An electric thruster on a survey boat runs flooded, with its propeller screwed to the motor's rotor. This part carries the rotor in two plain bushes. Positions are along the axis from the front face of the rotor's hub, forward positive.

- Rotor hub: bore 6.00 mm, from 0 to -10.5. It must stay on under 57 N pulling it astern.
- Bushes: bore 6.02 mm when fitted, from 0.1 to 12.6 and from 37.6 to 50.1.
- Thrust collar: bore 6 mm, from 50.2 to 61.2, held by an M4 set screw at 56.7. It must shift 0.5 mm either way to set the end play.
- Ahead thrust goes from rotor to bush and does not load this part. Nor does propeller torque.
- 3,000 rpm, both directions, in fresh or salt water with some sand.
- Free length: from -50 to 68.
- 40 a year.

With no drive torque to carry, the shaft needs only a true running surface, a firm seat for the rotor and a path for 57 N astern. I turn it from 316 stainless for salt water, then grind the journal and the seat.

The journal is 5.93 mm, which leaves 0.09 mm in the bushes for water. It also slides freely through the rotor's 6 mm bore. The last 12 mm are 6.03 mm, a 0.03 mm press in the hub.

Behind the hub a 5 mm groove takes a standard retaining clip. Fitted first, the clip is the shoulder to which the rotor is pressed. The open clip bears on about 6.5 mm² of the groove's wall, so 57 N gives 9 MPa.

Pressing drives the 0.7 mm clip against the rear wall of its 0.75 mm groove, which lets the shaft go 0.05 mm further forward. A seat that started level with the hub's front face would then stand 0.05 mm out of it, and ahead thrust would push its 6.03 mm edge into the 6.02 mm bush. So the seat starts 0.5 mm further back, which leaves it 0.45 mm inside the hub once pressed. It starts with a taper 0.5 mm long, up from the journal's 5.93 mm, that leads it into the bore.

At the front, a groove 5.2 mm in diameter and 5 mm wide receives the 4 mm set screw. The spare 1 mm lets the collar move to set the end play, and burrs stay below the journal. The whole shaft is 75.6 mm long.

The model, in CadQuery:

```python
"""Propeller shaft. Astern thrust goes from the rotor through a clip into the shaft, and from a groove through the collar's screw into the fore bush.
The clip goes on first, and is the shoulder to which the shaft is pressed into the rotor.
Here z runs aft, and the front face of the rotor's hub lies at z = 33.6."""

import cadquery as cq

CARRIER_L = 14
TUBE_END = 31
THRUST_FLANGE = (20, 2.5)
END_PLAY = 0.1
ROTOR_HUB = (12, 10.5)
ROTOR_Z = TUBE_END + THRUST_FLANGE[1] + END_PLAY
CLIP, CLIP_Z = (5, 11, 0.7), ROTOR_Z + ROTOR_HUB[1]  # DIN 6799: groove, outside, thickness
SHAFT_D, SHAFT_SEAT, SHAFT_FROM, SHAFT_TO = 5.93, 6.03, -29, CLIP_Z + 2.5
SEAT_FROM, SEAT_LEAD = ROTOR_Z + 0.5, 0.5  # behind the hub's front face, so that the seat stays clear of the bush; length of its lead-in taper
COLLAR_SET = 6.5
COLLAR_Z = -CARRIER_L - THRUST_FLANGE[1] - END_PLAY
COLLAR_GROOVE, COLLAR_SCREW_Z = (5.2, 5), COLLAR_Z - COLLAR_SET  # diameter and width: wide enough to set the end play

SHAFT_GROOVES = [(CLIP[0], CLIP_Z, CLIP[2] + 0.05), (COLLAR_GROOVE[0], COLLAR_SCREW_Z - COLLAR_GROOVE[1] / 2, COLLAR_GROOVE[1])]

r, seat = SHAFT_D / 2, SHAFT_SEAT / 2
shaft = (
    cq.Workplane("XZ")
    .polyline([
        (0, SHAFT_FROM), (r - 0.5, SHAFT_FROM), (r, SHAFT_FROM + 0.5), (r, SEAT_FROM),
        (seat, SEAT_FROM + SEAT_LEAD), (seat, SHAFT_TO - 0.5), (seat - 0.5, SHAFT_TO), (0, SHAFT_TO),
    ])
    .close()
    .revolve(360, (0, 0, 0), (0, 1, 0))
)
for d, z, wide in SHAFT_GROOVES:
    shaft = shaft.cut(cq.Workplane("XY", origin=(0, 0, z)).circle(SHAFT_D).circle(d / 2).extrude(wide))

result = shaft
```
